- Joins a satellite's folding solar wing to its hinge shaft.
- Datum: hinge axis y; x outboard, z forward.
- Shaft 10 mm, cross-pinned at y = 6. Room along it: y = ±16.
- Wing rod: tube 22 x 3 mm in the plane y = 0, through x = -112, z = -18, leaning 55 degrees outboard from z. It is free from x = -78 outward. Cables leave its inner end.
- Spring: a leg at x = -20 pushes inboard on a 6 mm dowel in this part, 3.2 N m folded.
- Fixed bracket: foot face at z = -23, from x = -58 to 8; 6 mm stop dowel at x = 15.5, reaching to y = -11.
- Latch: sprung pin, 8 mm body, 29 mm long with its spring, at x = -29.5, z = -5.2, entering the bracket at y = -17. Its 3 mm tail comes out opposite.
- Folds 125 degrees, turning from z toward x. Ground load 90 N m either way.
- Eight a year.

The rod passes beside the axis, so the arm is an elbow, milled from 7075-T6, 31.8 mm wide. The rod sits 50 mm deep in a 22 mm socket with 4.9 mm walls at the sides. A 16 mm hole behind it lets the cables out.

Toward open, 90 N m would put 5.8 kN on the stop dowel at its 15.5 mm radius. A heel 50 mm inboard rests on the bracket's foot instead and takes 1.8 kN. The dowel's groove runs 3 degrees past open, so the heel always touches first; its other end stops the fold at 125 degrees. Toward folded, the latch takes 3 kN.

The spring's dowel stands at z = 17 and sees about 190 N. Higher up the force would fall, but the flank under the rod would cut into its seat. Here the wall is 4.5 mm. The latch's bore is blind, so its floor backs the spring.

The model, in OpenSCAD:

```openscad
// Wing arm.

$fn = 96;

AXIS_H = 30;
FOOT_T = 7;
CHEEK_IN = -17;
SHAFT_D = 10;
ARM_W = 31.8;
HUB_R = 21.5;
SOCKET_DEEP = 50;
SOCKET_FLOOR = 8;
CROSS_PIN_D = 4;
CROSS_PIN_Y = 6;
PIN_CIRCLE_R = 15.5;
STOP_D = 6;
STOP_DEEP = 6;
// wings and booms open onto a heel, which bears their whole weight; their grooves run on by 3 degrees
HEEL_X = -50;
HEEL_W = 12;
STOP_RELIEF = 3;
DOWEL_FIT = 0.02;  // a dowel's hole is reamed so much under where it stays, and over where it slips
LATCH_R = 30;
LATCH_ANGLE = 190;
LATCH_RESERVE = 1.5;
LATCH_BODY = [8, 10];
LATCH_STEM = [5, 9];
LATCH_LIFT = 9.5;
COIL_R = 20;
COIL_WIRE = 3.5;
SPRING_POST_X = -COIL_R - COIL_WIRE / 2 - STOP_D / 2;

hinge_r = 397;
root = [285, 12];
lean = 55;
mouth = 42;
travel = 125;
pin = 75;
post = 17;  // the rod passes close over the hub, so the post stands low, with a full wall round its seat

ROD_D = 22;
ROD_WALL = 3;
CLEAR_3 = 3.4;

LATCH = LATCH_R * [cos(LATCH_ANGLE), sin(LATCH_ANGLE)];
LATCH_SPRING_L = LATCH_STEM[1] + LATCH_LIFT;
LATCH_FLOOR_Y = CHEEK_IN + LATCH_RESERVE + LATCH_BODY[1] + LATCH_SPRING_L;

half = ARM_W / 2;
fillet_r = 5.5;
eps = 0.01;

// The arm is drawn flat: Y is up, and Z points to the latch side.

// Y along the rod, X toward the side that faces the body when stowed.
module rod_frame() {
    translate([root[0] - hinge_r, root[1] - AXIS_H])
        rotate(-lean)
            children();
}

// A hole that enters at the origin and runs along Z, with a drill's tip if it is blind.
module bore(d, depth, blind = false, sink = 0) {
    r = d / 2;
    lead = max(sink - d, 0) / 2;
    rotate_extrude()
        polygon([
            [0, -1],
            [lead > 0 ? r + lead + 1 : r, -1],
            [r, lead],
            [r, depth],
            [0, depth + (blind ? 0.3 * d : 0)]
        ]);
}

module web() {
    hull() {
        circle(HUB_R);
        for (p = [[SPRING_POST_X, post], LATCH])
            translate(p) circle(STOP_D + 1.5);
        rod_frame()
            translate([0, mouth - 30]) circle(ROD_D / 2 + 1);
    }
}

module profile() {
    offset(r = -fillet_r) offset(r = fillet_r) {
        difference() {
            union() {
                web();
                translate([HEEL_X - HEEL_W / 2, FOOT_T - AXIS_H])
                    square(HEEL_W);
            }
            // the rod's way
            rod_frame()
                translate([-ROD_D / 2 - 2.5, mouth - eps])
                    square([ROD_D + 5, 120 + eps]);
        }
        rod_frame()
            translate([-half, mouth - SOCKET_DEEP - SOCKET_FLOOR])
                square([ARM_W, SOCKET_DEEP + SOCKET_FLOOR]);
    }
}

module stop_groove() {
    step = (travel + STOP_RELIEF) / 64;
    translate([0, 0, half - STOP_DEEP])
        linear_extrude(STOP_DEEP + 1)
            for (i = [0 : 63])
                hull()
                    for (a = [i, i + 1])
                        rotate(a * step - STOP_RELIEF)
                            translate([PIN_CIRCLE_R, 0])
                                circle(d = STOP_D + 0.1);
}

// A rod's socket, 22 H7, open behind for the cables, and its cross pin.
module socket_holes() {
    rod_frame() {
        translate([0, mouth, 0]) rotate([90, 0, 0]) {
            bore(ROD_D, SOCKET_DEEP, blind = true, sink = ROD_D + 1);
            bore(ROD_D - 2 * ROD_WALL, SOCKET_DEEP + SOCKET_FLOOR + 1);
        }
        translate([0, mouth - SOCKET_DEEP / 2, 0])
            cylinder(d = CROSS_PIN_D, h = ARM_W + 2, center = true);
    }
}

// The holes that enter from the latch side, from the spring side, and from the edge.
module arm_holes() {
    translate([0, 0, half]) rotate([180, 0, 0])
        bore(SHAFT_D, ARM_W + 1, sink = SHAFT_D + 1);
    translate([LATCH[0], LATCH[1], -LATCH_FLOOR_Y])
        cylinder(d = LATCH_BODY[0], h = LATCH_FLOOR_Y + half + 1);

    translate([SPRING_POST_X, post, -half])
        bore(STOP_D - DOWEL_FIT, 9.5, blind = true, sink = STOP_D + 0.6);
    translate([LATCH[0], LATCH[1], -half])
        bore(CLEAR_3, half - LATCH_FLOOR_Y + eps);

    // the shaft's pin can be punched out from either end
    far = HUB_R + 3;
    rotate(pin) translate([-far, 0, -CROSS_PIN_Y]) rotate([0, 90, 0])
        cylinder(d = CROSS_PIN_D, h = far + HUB_R + 2);

    socket_holes();
}

rotate([90, 0, 0])
    difference() {
        linear_extrude(ARM_W, center = true) profile();
        stop_groove();
        arm_holes();
    }
```
